Four inner uprights frame the heated chamber of a large printer, two at the front and two at the back, each standing between a base rail and a top rail that are 1146 mm apart and 40 mm deep from front to back. The outward face carries a stuck-on door seal at the front, or the chamber's 1 mm back wall at the rear, and must lie in one plane with the rails; against the inward face lies the edge of a 1 mm side wall, with 5.5 mm holes on the upright's middle line at 158, 588 and 1018 mm above its lower end. That wall and its equipment put up to 150 N on each upright and the gantry above at most 140 N, the chamber reaches 70 °C, and 600 uprights are needed a year.

Square tube of S235, 40 x 40 x 3 mm, sawn to 1146 mm, fills the gap between the rails. Its 40 mm depth equals theirs, so the seal and the back wall meet one flat face without packing. Strength doesn't set the size: 290 N over about 410 mm² at a hole is 0.7 MPa.

The side wall is screwed on with M5, but the inside of a closed tube can't be reached for a nut, and a 3 mm wall holds fewer than four turns of thread. The inward face therefore has three 7 mm holes for blind rivet nuts, at 158, 588 and 1018 mm. Each has a 0.5 mm chamfer that takes the nut's small head, so the side wall lies flat on the tube. The upright is welded in and powder-coated with the frame.

The part in CadQuery (millimetres):

```python
"""Jamb."""

import cadquery as cq

LEAD_IN = 0.5  # chamfer at the mouth of each seat
RIVET_NUTS = {4: (6, 9.2, 4.5, 4.7), 5: (7, 10.4, 5.5, 5.6), 6: (9, 11.8, 6.5, 7.2)}  # hole, length as set, length of thread, bore of the neck
CASTOR_H = 77
CASTOR_PAD = (80, 30, 15)
TUBE, TUBE_WALL, TUBE_R, BASE_H = 40, 3, 4, 80
FRAME_TOP = 1358
BASE_Z = CASTOR_H + CASTOR_PAD[2]
DECK_Z = BASE_Z + BASE_H
LINER_SCREWS = (330, 760, 1190)


def bar(width, length, r):
    """A square bar with round corners, upright on the origin."""
    return cq.Workplane("XY").rect(width, width).extrude(length).edges("|Z").fillet(r)


def tube(length, w=TUBE, wall=TUBE_WALL, r=TUBE_R):
    return bar(w, length, r).cut(bar(w - 2 * wall, length, max(r - wall, 0.5)))


jamb = tube(FRAME_TOP - TUBE - DECK_Z)

# Countersunk holes for rivet nuts in a tube's wall.
hole_d = RIVET_NUTS[5][0]
result = (
    jamb.copyWorkplane(cq.Workplane("ZX", origin=(0, TUBE / 2, 0)))
    .pushPoints([(z - DECK_Z, 0) for z in LINER_SCREWS])
    .cskHole(hole_d, hole_d + 2 * LEAD_IN, 90, depth=TUBE_WALL)
)
```
